A lamp turns on a 19 mm chromed steel ball, and this part presses the ball upward to lock it. All heights are from the ball's middle. The part rises and falls 0.47 mm in a 19.25 mm bore, in grease. It rides on a wedge whose upper face slopes at 25° and crosses the axis at −11 mm; the floor under the wedge is at −15.5 mm. On the slope's low side a key on the wedge, 2.8 mm wide with its top at −11.5 mm, runs outward from the axis into the bore's wall, and must keep this part from turning with the ball. The locking force is 600 N. The ball must move smoothly when released, without scratches. We need 200,000 a year.

Acetal slides well on chrome and greased metal and does not scratch either, so the cup is an acetal moulding.

It is a ring 18.95 mm across, which leaves 0.15 mm a side in the bore. A 12 mm hole through the middle keeps the wall even and moves the contact outward, where friction has more leverage. The ball bears between radii of about 6 and 8.4 mm; 600 N over that 105 mm² of projected area is under 6 MPa.

The underside is cut at the wedge's 25°. On the low side the skirt ends at −14.2 mm, so it stays 0.8 mm off the floor when the cup drops. A 3.2 mm slot there takes the key with 0.2 mm a side, and its roof is 1 mm above the key, more than the cup's drop.

A flat 0.6 mm deep on one side keeps the mould gate's stub off the bore.

CAD program (CadQuery, mm):

```python
"""Cup."""

import math

import cadquery as cq

DRAFT = 1
RIB_DRAFT = 0.5
PLAY = 0.2  # a side, between mouldings
GATE_SUNK = 0.6  # room for a gate's vestige, which stands up to 0.5 proud
BALL_R = 9.5
BALL_Z = 24
BASE_H = 8.5
PLUG_M = 20
PLUG_PITCH = 0.75
BORE_D = PLUG_M - PLUG_PITCH
CUP_D, CUP_BORE, CUP_TOP = BORE_D - 0.3, 12, -4.5
SLOPE = 25
SLOPE_Z = 13
KEY_W = 2.8
KEY_TOP = 12.5


def slope(z):
    """The plane that the cup rides on, through height z on the axis."""
    return cq.Workplane("XY", origin=(0, 0, z)).transformed(rotate=(0, SLOPE, 0))


bottom = BASE_H + 1.3 - BALL_Z
height = CUP_TOP - bottom
rib_narrowing = height * math.tan(math.radians(RIB_DRAFT))
bore_widening = height * math.tan(math.radians(DRAFT))

cup = (
    cq.Workplane("XZ")
    .polyline(
        [
            (CUP_BORE / 2, CUP_TOP),
            (CUP_D / 2, CUP_TOP),
            (CUP_D / 2 - rib_narrowing, bottom),
            (CUP_BORE / 2 + bore_widening, bottom),
        ]
    )
    .close()
    .revolve(360, (0, 0), (0, 1))
    .cut(cq.Workplane("XY").sphere(BALL_R))
)

below = slope(SLOPE_Z - BALL_Z).rect(2 * CUP_D, 2 * CUP_D).extrude(-CUP_D)
cup = cup.cut(below)

keyway = (
    cq.Workplane("XY", origin=(BORE_D / 2, 0, bottom))
    .rect(BORE_D, KEY_W + 2 * PLAY)
    .extrude(KEY_TOP + 1 - BALL_Z - bottom, taper=DRAFT)
)
cup = cup.cut(keyway)

# a flat on the unloaded side keeps the gate's vestige off the housing's bore
flat_y = CUP_D / 2 - GATE_SUNK
flat = (
    cq.Workplane("YZ")
    .polyline(
        [
            (flat_y, CUP_TOP),
            (flat_y - rib_narrowing, bottom),
            (CUP_D, bottom),
            (CUP_D, CUP_TOP),
        ]
    )
    .close()
    .extrude(CUP_D / 2, both=True)
)
cup = cup.cut(flat)

result = cup
```
